This sleeve carries a cornet's valve casing upward to its screwed top cap, and 9,000 are needed a year. Measured up from the casing's 20 mm shoulder, it is soldered over a spigot 19.45 mm across and 6 mm high, clears a valve guide 19.1 mm across that lies between 3 and 6.5 mm, and seats the cap at 44.5 mm; the cap's male thread is 20 × 0.5 mm and reaches 4.5 mm below that seat. Brace feet up to 9 mm wide, hollowed to a 21 mm cylinder, are soldered on opposite sides at 30.5 and 34 mm and may pass on the cornet's whole 12 N weight, the next valve's axis is 24 mm away, and the outside is handled and silver plated.

The guide and the spigot settle the bore: 19.5 mm clears the one by 0.2 mm a side and leaves the other a solder gap of 0.05 mm on diameter. With the braces' 21 mm outside, the wall is 0.75 mm.

I turn it from free-cutting brass tube and bead, ream and thread it in one holding, so that cap and casing share an axis. The thread is 5.5 mm deep, 1 mm more than the cap reaches, so the cap always lands on its seat. A collar of 21.6 mm stiffens the mouth and still leaves room beside the next valve.

Two decorative beads ring the foot, below the braces' plain cylinder. Two of their grooves leave 0.45 mm of wall, but the spigot backs them. The groove just above it leaves about 0.5 mm. There 12 N at 27 mm gives 320 / 150 = 2 MPa.

The thread is masked when the rest is plated.

The model, in FreeCAD:

```python
"""Baluster."""

import math

import FreeCAD as App
import Part
from FreeCAD import Vector

BALUSTER_D = 21
BALUSTER_Z = 91
TOP_SEAT = 135.5
TOP_THREAD = 20
FINE = 0.5
BALUSTER_BORE = TOP_THREAD - FINE
TOP_TAPPED = 5.5


def outline(*corners):
    """A face through (x, z) corners; a third number rounds that corner."""
    points = [Vector(c[0], 0, c[1]) for c in corners]
    edges = []
    first = last = points[0]
    for i, (x, z, *radius) in enumerate(corners):
        point = points[i]
        start = end = point
        arc = None
        if radius:
            back = (points[i - 1] - point).normalize()
            ahead = (points[(i + 1) % len(points)] - point).normalize()
            half = back.getAngle(ahead) / 2
            reach = radius[0] / math.tan(half)
            start, end = point + back * reach, point + ahead * reach
            middle = point + (back + ahead).normalize() * (radius[0] / math.sin(half) - radius[0])
            arc = Part.Arc(start, middle, end).toShape()
        if i == 0:
            first = start
        else:
            edges.append(Part.LineSegment(last, start).toShape())
        if arc:
            edges.append(arc)
        last = end
    edges.append(Part.LineSegment(last, first).toShape())
    return Part.Face(Part.Wire(edges))


def turned(*corners):
    """A piece revolved about z from (radius, height) corners."""
    return outline(*corners).revolve(Vector(0, 0, 0), Vector(0, 0, 1), 360)


r, bore, top = BALUSTER_D / 2, BALUSTER_BORE / 2, TOP_SEAT - BALUSTER_Z
beads = [(r, 1.8), (r - 0.3, 2.3), (r + 0.1, 3.1, 1), (r + 0.1, 4, 1), (r - 0.3, 4.7), (r + 0.15, 5.6, 1), (r - 0.3, 6.8, 2), (r, 11, 10)]

result = turned((bore, 0), (r, 0), *beads, (r, top - 3), (r + 0.3, top - 2.5), (r + 0.3, top),
                (TOP_THREAD / 2, top), (TOP_THREAD / 2, top - TOP_TAPPED), (bore, top - TOP_TAPPED))
Part.show(result)
```
